The housing passes a ball nut's thrust, 1,070 N either way and 5,100 N at a stop, up into the carriage of a sliding table. Taking the screw axis and the flange's seat as datum, the nut has a body 28 across reaching 32 back and a flange with six M5 clearance holes on a 38 circle, at 0, ±45, 135, 180 and 225 degrees from the horizontal; the carriage has a pocket 62 wide, 40.1 long and 1.5 deep, its floor 22.5 above the axis and its middle 20 back, with M5 screws on 40 × 24 that reach 11 below that floor. The stacked parts can put the housing up to 0.19 off the screw's height, the base lies 22 below the axis, the guide blocks leave 76 across, and 500 housings are needed each year.

The nut must follow the screw and not the housing, so the bore is 28.4 for a 28 mm body. That gives 0.2 of play all round, just over the 0.19 of possible height error. Once the nut is centred, the six flange screws hold it by friction.

The housing is 40 long and fits the 40.1 pocket endways, so thrust passes through its end faces. After chamfers the contact is 0.7 high: 1,070 / (51 × 0.7) = 30 MPa, and 143 MPa at a stop, within 6061-T6. Across, 52 wide leaves 5 each side, and the carriage's 5.5 mm screw holes let the screw centre it by 0.25 each way.

The underside is 20 below the axis, which clears the base by 2 and leaves 5.8 under the bore. The outer flange threads keep 4.5 of wall to the sides. All threads are 13 deep. It is milled from bar, with bore, flange seat and top face cut in one set-up so that the nut stands square to the carriage.

The part in FreeCAD (millimetres):

```python
"""Nut housing. About the screw axis, the flange's seat on z = 0, +y toward the carriage."""

import math
import FreeCAD as App
import Part
from FreeCAD import Vector

PITCH = {2.5: 0.45, 3: 0.5, 4: 0.7, 5: 0.8, 6: 1.0, 8: 1.25}
TAP_DRILL = {3: 2.5, 4: 3.3, 5: 4.2, 6: 5.0, 8: 6.8}
DRILL_ANGLE = 140
EDGE = 0.5  # chamfer on outer edges, and lead-in of seats
MOUTH = 0.3  # chamfer on the mouths of holes
BASE_H = 30
SEAT_DEPTH = 0.5
SEAT_Z = BASE_H - SEAT_DEPTH
GUIDE_H = 30
AXIS_Z = 52
CARRIAGE_Z = SEAT_Z + GUIDE_H
CHANNEL_DEPTH = 13.5
HOUSING_HOLES = (40, 24)
POCKET_DEPTH = 1.5
HOUSING_W, HOUSING_L, HOUSING_BELOW, HOUSING_BEVEL = 52, 40, 20, 10
HOUSING_ABOVE = CARRIAGE_Z + CHANNEL_DEPTH + POCKET_DEPTH - AXIS_Z
HOUSING_THREAD = 13
NUT_FLOAT = 0.4  # play round the nut's body, in which it is set to the height of the screw
NUT_D = 28
FLANGE_PCD = 38
FLANGE_ANGLES = (-45, 0, 45, 135, 180, 225)


def polar(radius, angle):
    return radius * math.cos(math.radians(angle)), radius * math.sin(math.radians(angle))


FLANGE_SCREWS = [polar(FLANGE_PCD / 2, angle) for angle in FLANGE_ANGLES]


def point_length(d):
    return d / 2 / math.tan(math.radians(DRILL_ANGLE / 2))


def drilled_depth(size, thread):
    """A blind hole is drilled three pitches deeper than its thread."""
    return thread + 3 * PITCH[size]


def turned(*points):
    """A solid of revolution about z from its (radius, z) outline."""
    outline = [Vector(r, 0, z) for r, z in points]
    face = Part.Face(Part.makePolygon(outline + outline[:1]))
    return face.revolve(Vector(0, 0, 0), Vector(0, 0, 1), 360)


def blind_hole(d, depth, drill, drill_depth):
    """The room of a tapped or reamed hole under z = 0, with its chamfer and the drill's point."""
    return turned((0, 0), (d / 2 + MOUTH, 0), (d / 2, -MOUTH), (d / 2, -depth), (drill / 2, -depth),
                  (drill / 2, -drill_depth), (0, -drill_depth - point_length(drill)))


def tapped_hole(size, thread):
    return blind_hole(size, thread, TAP_DRILL[size], drilled_depth(size, thread))


def end_rims(part):
    """All edges in the two end faces along z."""
    low, high = part.BoundBox.ZMin, part.BoundBox.ZMax
    return [e for e in part.Edges
            if min(abs(e.CenterOfMass.z - low), abs(e.CenterOfMass.z - high)) < 0.01]


def housing_outline():
    x = HOUSING_W / 2
    points = [
        Vector(-x + HOUSING_BEVEL, -HOUSING_BELOW, 0),
        Vector(x - HOUSING_BEVEL, -HOUSING_BELOW, 0),
        Vector(x, -HOUSING_BELOW + HOUSING_BEVEL, 0),
        Vector(x, HOUSING_ABOVE, 0),
        Vector(-x, HOUSING_ABOVE, 0),
        Vector(-x, -HOUSING_BELOW + HOUSING_BEVEL, 0),
    ]
    return Part.Face(Part.makePolygon(points + points[:1]))


housing = housing_outline().extrude(Vector(0, 0, -HOUSING_L))
housing = housing.cut(Part.makeCylinder((NUT_D + NUT_FLOAT) / 2, HOUSING_L + 2, Vector(0, 0, -HOUSING_L - 1)))
housing = housing.makeChamfer(EDGE, end_rims(housing))

hole = tapped_hole(5, HOUSING_THREAD)
holes = [hole.translated(Vector(x, y, 0)) for x, y in FLANGE_SCREWS]
top_hole = hole.rotated(Vector(0, 0, 0), Vector(1, 0, 0), -90)
for x in (-HOUSING_HOLES[0] / 2, HOUSING_HOLES[0] / 2):
    for z in (-HOUSING_HOLES[1] / 2, HOUSING_HOLES[1] / 2):
        holes.append(top_hole.translated(Vector(x, HOUSING_ABOVE, -HOUSING_L / 2 + z)))
housing = housing.cut(holes)

result = housing
Part.show(result)
```
